In a pallet truck's lift, a swinging link meets a lug on the fork frame. This pin joins them. Distances run outward from the link's outer face.

- Link: steel plate 12 mm thick, from -12 to 0. The pin may be fixed to it.
- Thrust washer: 0 to 2.
- Lug: 2 to 14, with a lined bush of 20 mm bore. It turns about 45 degrees on the pin at every lift.
- A frame plate passes 4 mm behind the link, at -16. The battery's side is at 21. On the truck's other side there is no battery, but the edge of the switchgear's plate is at 20.
- Load: about 3 kN across the pin, at the lug.
- The pin goes in from the outside before the battery and the switchgear's plate are fitted, and must come out the same way.
- No greasing.

Yearly need: 600.

With 4 mm behind the link there is no room for a nut, so the pin is a shoulder bolt that screws into the link itself. Its M14 x 1.5 end is 12 mm long, 9 mm of it threaded, and stops flush with the link's far face. The lug drags on the pin both ways at every lift and could work it loose, so the thread goes in with medium threadlocker, which a wrench can still break.

The shoulder is 19.96 mm across and 14.5 mm long. Washer and lug take 14 mm, so the lug keeps 0.5 mm of play when the shoulder is tight on the link. The 24 mm hexagon is only 4 mm high and ends at 18.5, which leaves 2.5 mm to the battery and 1.5 mm to the switchgear's plate.

The weakest section is the thread's relief, 11.6 mm across. The load acts 9.5 mm from it: 3,000 N x 9.5 mm on 153 mm³ is 186 MPa. That calls for 42CrMo4, and the relief has a round root. The pin is turned from hexagon bar. Its shoulder is induction-hardened and ground to run in the dry bush.

The part in CadQuery (millimetres):

```python
"""Lug pin. A shoulder bolt; its shoulder bears on z = 0."""

import math
import cadquery as cq

LUG_T = 12
PIN_D = 20
PIN_PLAY = 0.04
LEAD = 0.5
ROOT = 0.5
WASHER_T = 2
LUG_SHANK, LUG_HEAD, LUG_THREAD, LUG_RELIEF = LUG_T + WASHER_T + 0.5, (24, 4), (14, 1.5), (11.6, 3)  # the pin screws into the link

(flats, high), (neck, relief), r, thread = LUG_HEAD, LUG_RELIEF, (PIN_D - PIN_PLAY) / 2, LUG_THREAD[0] / 2

# A thread's relief whose root is one radius.
half_gap = math.sqrt((relief / 2) ** 2 - ((neck + relief) / 2 - thread) ** 2)

pin = (
    cq.Workplane("XZ")
    .moveTo(0, -LUG_T)
    .lineTo(thread - 1, -LUG_T)
    .lineTo(thread, 1 - LUG_T)
    .lineTo(thread, -relief / 2 - half_gap)
    .threePointArc((neck / 2, -relief / 2), (thread, -relief / 2 + half_gap))
    .lineTo(thread, 0)
    .lineTo(r - LEAD, 0)
    .lineTo(r, LEAD)
    .lineTo(r, LUG_SHANK - ROOT)
    .tangentArcPoint((ROOT, ROOT))
    .lineTo(r + 1, LUG_SHANK)
    .lineTo(r + 1, LUG_SHANK + 1)
    .lineTo(0, LUG_SHANK + 1)
    .close()
    .revolve(360, (0, 0, 0), (0, 1, 0))
)

head = (
    cq.Workplane("XY", origin=(0, 0, LUG_SHANK))
    .polygon(6, flats / math.cos(math.pi / 6))
    .extrude(high)
)

result = pin.union(head)
```
